The last gear before a servo's output wheel, with the highest tooth load in the train. Underside at height 0; all sizes in mm.
- Free on a fixed 1.5 steel pin; 116 rpm at most.
- Driven by an 8-tooth pinion, module 0.5, shift +0.35, 9 away, from 4.6 to 7.85.
- Drives a 23-tooth wheel, module 0.7, shift -0.3, 11.2 away on the opposite side, from 0 to 4.6. A load of 67 N at stall acts on these teeth.
- That wheel's hub, 7.3 across, rises past this gear.
- A boss in the cover, 3.2 across, holds the pin and comes down to 6.8.
- Both mates are PBT-GF30; all teeth 20°.
- Greased; 50,000 a year.

The 67 N mesh sets the shape. Its pinion has 9 teeth of module 0.7 with a shift of +0.3, and 1.7 mm of plastic between root and bore. It is 4.85 long, so the driven wheel uses its full 4.6 of face and still clears the disc above by 0.25.

That disc is the 27-tooth wheel, 3 mm thick. At 14.6 across it passes the output hub by about 0.25. A shift of +0.2, with the driver's +0.35, opens the pair from 8.75 to the 9 mm asked for.

The cover's boss needs a recess in the top. A dish 9.6 across and 1.2 deep gives it 0.15 of play and also evens the moulding, with a web of 1.8 and a rim of 1.4.

The gear is PA6-GF30, unlike both its mates. It is moulded in one piece, then drilled and reamed to 1.53, because a moulded bore would stray.

CAD program (FreeCAD, mm):

```python
"""Third gear."""

import FreeCAD as App
import Part
from FreeCAD import Vector
from math import acos, cos, pi, radians, sin, tan

DRAFT = 1
EDGE_BREAK = 0.1
ROOT_R = 0.4
PRESSURE_ANGLE = 20
SLOW_BACKLASH = 0.04
WHEEL_3 = (0.5, 27, 0.2, 0.9, SLOW_BACKLASH)
PINION_3 = (0.7, 9, 0.3, 1, SLOW_BACKLASH)
WHEEL_3_FACE = 3
OUTPUT_FACE = 4.6
GEAR_GAP = 0.25
GEAR_3_H = OUTPUT_FACE + GEAR_GAP + WHEEL_3_FACE
DISH_D, DISH_DEPTH = 9.6, 1.2
GEAR_BORE = 1.53
PIN_LEAD_IN = 0.1


def revolved(*corners):
    """A round body about z from the (radius, z) corners of its section."""
    points = [Vector(r, 0, z) for r, z in corners]
    section = Part.Face(Part.makePolygon(points + points[:1]))
    return section.revolve(Vector(0, 0, 0), Vector(0, 0, 1), 360)


def bore(d, depth, lead_in, taper):
    """A hole from z = 0 downward with a chamfered mouth and a rounded floor."""
    r = d / 2
    body = revolved((0, 0), (0, -depth), (r - depth * tan(radians(taper)), -depth), (r, -lead_in), (r + lead_in, 0))
    floor = [e for e in body.Edges if isinstance(e.Curve, Part.Circle) and abs(e.CenterOfMass.z + depth) < 1e-5]
    return body.makeFillet(ROOT_R, floor)


def polar(r, angle, z):
    return Vector(r * cos(angle), r * sin(angle), z)


def tip_radius(gear):
    module, teeth, shift, addendum, _ = gear
    return module * (teeth / 2 + shift + addendum)


def toothing(gear, z=0):
    """An involute spur outline with full round roots at height z, with a tooth on +x."""
    module, teeth, shift, _, thinning = gear
    alpha, pitch = radians(PRESSURE_ANGLE), 2 * pi / teeth
    base, root, tip = module * teeth / 2 * cos(alpha), module * (teeth / 2 - 1.25 + shift), tip_radius(gear)
    involute = lambda a: tan(a) - a
    half = lambda r: (pi / 2 + 2 * shift * tan(alpha) - thinning) / teeth + involute(alpha) - involute(acos(base / r))
    foot = max(base, root)
    for _ in range(8):  # the flank ends where the root's round is tangent to it
        gap = pitch / 2 - half(foot)
        bottom = foot * (cos(gap) - sin(gap) * tan(pi / 4 - (acos(base / foot) + gap) / 2))
        foot = max(base, foot + root - bottom)
    flank = (foot, (foot + tip) / 2, tip)
    arcs = []
    for k in range(teeth):
        a = k * pitch
        arcs += [
            Part.Arc(*[polar(r, a - half(r), z) for r in flank]),
            Part.Arc(polar(tip, a - half(tip), z), polar(tip, a, z), polar(tip, a + half(tip), z)),
            Part.Arc(*[polar(r, a + half(r), z) for r in reversed(flank)]),
            Part.Arc(polar(foot, a + half(foot), z), polar(root, a + pitch / 2, z), polar(foot, a + pitch - half(foot), z)),
        ]
    return Part.Face(Part.Wire([arc.toShape() for arc in arcs]))


def pin_bore(length):
    """A gear's bore from z = 0 up, with a lead-in at its lower end."""
    r = GEAR_BORE / 2
    return revolved((0, 0), (r + PIN_LEAD_IN, 0), (r, PIN_LEAD_IN), (r, length), (0, length))


pinion = toothing(PINION_3).extrude(Vector(0, 0, GEAR_3_H - WHEEL_3_FACE))
wheel = toothing(WHEEL_3, GEAR_3_H - WHEEL_3_FACE).extrude(Vector(0, 0, WHEEL_3_FACE))
gear = pinion.fuse(wheel).removeSplitter()
gear = gear.cut(bore(DISH_D, DISH_DEPTH, EDGE_BREAK, 3 * DRAFT).translated(Vector(0, 0, GEAR_3_H)))
gear = gear.cut(pin_bore(GEAR_3_H))

result = gear
Part.show(result)
```
